A spraying drone lands on two painted skids of 20 mm tube, and each end of a skid needs a soft, replaceable wearing part. Take the point where the tube's straight ground run ends as the datum: on one side the tube runs straight and level for more than 200 mm, on the other it bends upward on a 50 mm centre-line radius into the leg. The part must protect the last of the straight and the start of the bend, where the skid first touches on uneven ground. Both ends of the tube are closed off by the frame, so nothing can be threaded on. The standing load is about 120 N on each, on stones, mud and chemical residue. Production takes 600 a year.

EPDM stands up to weather and water-based farm chemicals, and it can be moulded to the bent shape. The foot is a sleeve, 25 mm outside with a 20.1 mm bore, that covers 92 mm of the straight and 35 degrees of the bend.

Since it cannot be slid on, it has a 1.5 mm slit along its whole length. It opens over the tube, is held with contact adhesive, and peels off when worn. The slit is on the upper side, so the ground never works at its edges.

The wall is about 2.5 mm. That lifts the painted tube clear of flat ground, yet is thin enough for the rubber to strip off its bent moulding core. The section is the same along the whole sleeve, and the same piece fits all four places.

The part in CadQuery (millimetres):

```python
"""Foot. Origin where the skid's bend begins; the sleeve runs straight along -x and curls toward +z."""

import math

import cadquery as cq

LEG_D = 20
LEG_BEND = 50
FOOT_D, FOOT_L, FOOT_TURN = 25, 92, 35  # a wall thin enough to strip off its bent core
FOOT_BORE, FOOT_SLIT = LEG_D + 0.1, 1.5  # it opens over the painted skid, and peels off when worn

turn = math.radians(FOOT_TURN)
path = (
    cq.Workplane("XZ")
    .moveTo(-FOOT_L, 0)
    .lineTo(0, 0)
    .tangentArcPoint(
        (LEG_BEND * math.sin(turn), LEG_BEND * (1 - math.cos(turn))), relative=False
    )
)

profile = (
    cq.Sketch()
    .circle(FOOT_D / 2)
    .circle(FOOT_BORE / 2, mode="s")
    .push([(0, FOOT_D / 2)])
    .rect(FOOT_SLIT, FOOT_D, mode="s")
    .reset()
)

foot = cq.Workplane("YZ", origin=(-FOOT_L, 0, 0)).placeSketch(profile).sweep(path)

result = foot
```
